In a small floor robot a vertical spindle takes torque from a gear at its upper end down to a bevel gear at its lower end, which drives an equal one on the wheel axle. Heights are from the axle's centre line. The bevel gear has a 1.91 mm bore from 2.4 to 7.8 mm, and the upper gear the same bore from 21.5 to 29.4 mm; both are acetal and pressed on. Greased plastic bores of 3.2 mm guide the spindle between 8 and 21.3 mm, and one of 2.2 mm from 29.6 to 39.3 mm. It turns at 210 rpm and carries 13 mN·m, or up to 56 mN·m when the motor stalls. The bevel teeth push it up with about 1 N, or 4 N in a stall. The rate is 200,000 a year.

Strength is no issue: even in a stall, 16 × 56 / (π × 2³) gives 36 MPa of shear. What matters is that both gears stop at the right height and don't slip.

The middle is therefore 3 mm thick, from 7.8 to 21.5 mm, and both ends are 2 mm. Each gear is pressed on until it meets a shoulder, and the bevel gear's thrust pushes it against its own. Straight knurls under both gears bite into the bores, which are 0.09 mm smaller. The top stays plain where it runs, and ends at 37.5 mm, inside the upper bore.

At this volume the part is cut from 3 mm wire and both ends are extruded down in a header, without turning waste. Soft C10C steel forms well and takes the knurl. Chamfered ends lead into the gears.

The model, in OpenSCAD:

```openscad
// Spindle. Knurled under both gears, which stop on the shoulders of its middle; the knurls are not modelled.
// Heights here are from the floor, 8 mm below the axle's centre line; only BEVEL_TOE and BEVEL_BACK are from that line.

$fn = 96;

SHAFT_D = 2;
STEP_D = 3;
LEAD_IN = 0.3;
WHEEL_D = 16;
AXLE_Z = WHEEL_D / 2;
BEVEL_TOE = 2.4;
BEVEL_BACK = 7.8;
PULLEY_Z = 29.5;
SPINDLE_Z = AXLE_Z + BEVEL_TOE;
SHAFT_TOP = 45.5;

// From the lower end up. Both ends are chamfered.
SPINDLE_PROFILE = [
    [0, SPINDLE_Z],
    [SHAFT_D / 2 - 0.2, SPINDLE_Z],
    [SHAFT_D / 2, SPINDLE_Z + LEAD_IN],
    [SHAFT_D / 2, AXLE_Z + BEVEL_BACK],
    [STEP_D / 2, AXLE_Z + BEVEL_BACK],
    [STEP_D / 2, PULLEY_Z],
    [SHAFT_D / 2, PULLEY_Z],
    [SHAFT_D / 2, SHAFT_TOP - LEAD_IN],
    [SHAFT_D / 2 - 0.2, SHAFT_TOP],
    [0, SHAFT_TOP]
];

rotate_extrude()
    polygon(SPINDLE_PROFILE);
```
